- Holds a safety scanner and a depth camera behind a robot's front wall, both looking forward.
- Datum: floor plate's top, on the robot's centre line; y forward from the robot's centre.
- Floor plate: four M5 threads at x = ±88, y = 455 and 485.
- Scanner, 0.7 kg: its seat is 117 above the plate. M4 screws from above at x = ±58, y = 454 and 486.
- Depth camera: 90 wide, 25 high and 25 deep, with its back at y = 513 and its middle 58 above the plate. Two M3 threads in its back, 45 apart.
- The wall's inner face is at y = 540. The depth camera looks out through a window in it, 96 wide and 47 high, with its middle 64 above the plate. The scanner looks out over the wall's top, which is 150 above the plate.
- Both must keep their aim while the robot crosses floor joints.
- 200 robots a year, one stand in each.

One bracket for both sensors fixes their positions to each other in a single part. It is laser-cut from 3.04 mm DC01 and bent into a bridge, 144 wide and 52 long, with feet turned outward. The feet put the floor screws outside the legs, where a key reaches them from above.

From the bridge's front edge a tongue, 64 wide, runs forward to y = 513 and turns down. The depth camera sits on its front, which leaves 2 mm between the camera and the wall. Its two screws come from behind.

The thick sheet is there for stiffness, not strength: the scanner weighs only 0.7 kg, but a bracket that shakes would blur its field. The scanner's four holes take pressed-in M4 nuts, so it can be changed from above without reaching under the bridge.

The part in FreeCAD (millimetres):

```python
"""Scanner stand. A bridge for the large scanner, with a tongue for the depth camera.
z = 0 is the ground under the robot; the floor plate's top, the brief's datum, is at z = 32.94 (BASE_Z)."""

import math

import FreeCAD as App
import Part
from FreeCAD import Vector

SHEET = 3.04
MID_PLATE = 7.94
BEND_R = {SHEET: 3.2}  # inside radius on the brake
CLEAR = {3: 3.4, 4: 4.5, 5: 5.5, 6: 6.6, 8: 9, 10: 11, 12: 13.5}  # clearance holes
CLINCH_HOLE = {3: 4.2, 4: 5.4, 6: 8.75}
DEPTH_Z = 91
LARGE_SCANNER_Z = 150
BASE_UNDER = 25
BASE_Z = BASE_UNDER + MID_PLATE
LARGE_STAND, LARGE_STAND_Y, LARGE_STAND_FEET, LARGE_LUGS, TONGUE_Y = 144, (444, 496), 176, (116, (454, 486)), 513


def corners_of(along_x, along_y, about=(0, 0)):
    return [(about[0] + i * along_x / 2, about[1] + j * along_y / 2) for j in (-1, 1) for i in (-1, 1)]


def mirrored(points):
    """An outline or a path from one of its halves."""
    return [*points, *((-p[0], *p[1:]) for p in reversed(points))]


SIDES = (1, -1)
STAND_SCREWS = corners_of(LARGE_STAND_FEET, 30, (0, sum(LARGE_STAND_Y) / 2))
SCANNER_SCREWS = [(s * LARGE_LUGS[0] / 2, y) for s in SIDES for y in LARGE_LUGS[1]]


def outline(points):
    """A face in XY through corner points (x, y, radius)."""
    corners = [Vector(x, y, 0) for x, y, r in points]
    edges, ends = [], []
    for i, p in enumerate(corners):
        r = points[i][2]
        if not r:
            ends.append((p, p))
            continue
        u = (corners[i - 1] - p).normalize()
        v = (corners[(i + 1) % len(corners)] - p).normalize()
        angle = u.getAngle(v) / 2
        reach = r / math.tan(angle)
        start, end = p + u * reach, p + v * reach
        middle = p + (u + v).normalize() * (r / math.sin(angle) - r)
        edges.append((i, Part.Arc(start, middle, end).toShape()))
        ends.append((start, end))
    arcs = dict(edges)
    profile = []
    for i, (start, end) in enumerate(ends):
        if i in arcs:
            profile.append(arcs[i])
        profile.append(Part.LineSegment(end, ends[(i + 1) % len(ends)][0]).toShape())
    return Part.Face(Part.Wire(profile))


def folded(path, thickness):
    """The section of a bent sheet: one face runs along the path, and the metal lies to its right."""
    radius = BEND_R[thickness]
    points = [Vector(x, y, 0) for x, y in path]
    ways = [(b - a).normalize() for a, b in zip(points, points[1:])]
    face, back = [], []
    for p, before, after in zip(points, [ways[0], *ways], [*ways, ways[-1]]):
        turn = before.cross(after).z
        q = p + (before + after).cross(Vector(0, 0, 1)) * (thickness / (1 + before.dot(after)))
        near, far = (0, 0) if abs(turn) < 1e-9 else (radius, radius + thickness) if turn > 0 else (radius + thickness, radius)
        face.append((p.x, p.y, near))
        back.append((q.x, q.y, far))
    return outline(face + back[::-1])


half, foot = LARGE_STAND / 2, LARGE_STAND_FEET / 2 + 9

path = mirrored([(-foot, BASE_Z + SHEET), (-half, BASE_Z + SHEET), (-half, LARGE_SCANNER_Z)])
section = folded(path, SHEET)
section.Placement = App.Placement(Vector(0, LARGE_STAND_Y[0], 0), App.Rotation(Vector(1, 0, 0), 90))
bridge = section.extrude(Vector(0, LARGE_STAND_Y[1] - LARGE_STAND_Y[0], 0))

section = folded([(LARGE_STAND_Y[1] - 1, LARGE_SCANNER_Z), (TONGUE_Y, LARGE_SCANNER_Z), (TONGUE_Y, DEPTH_Z - 12)], SHEET)
section.Placement = App.Placement(Vector(-32, 0, 0), App.Rotation(Vector(1, 1, 1), 120))  # x along y, y along z
tongue = section.extrude(Vector(64, 0, 0))

stand = bridge.fuse(tongue).removeSplitter()

holes = [Part.makeCylinder(CLINCH_HOLE[4] / 2, 3 * SHEET, Vector(x, y, LARGE_SCANNER_Z - 2 * SHEET)) for x, y in SCANNER_SCREWS]
holes += [Part.makeCylinder(CLEAR[5] / 2, 3 * SHEET, Vector(x, y, BASE_Z - SHEET)) for x, y in STAND_SCREWS]
holes += [Part.makeCylinder(CLEAR[3] / 2, 3 * SHEET, Vector(s * 22.5, TONGUE_Y - 2 * SHEET, DEPTH_Z), Vector(0, 1, 0)) for s in SIDES]

result = stand.cut(holes)
Part.show(result)
```
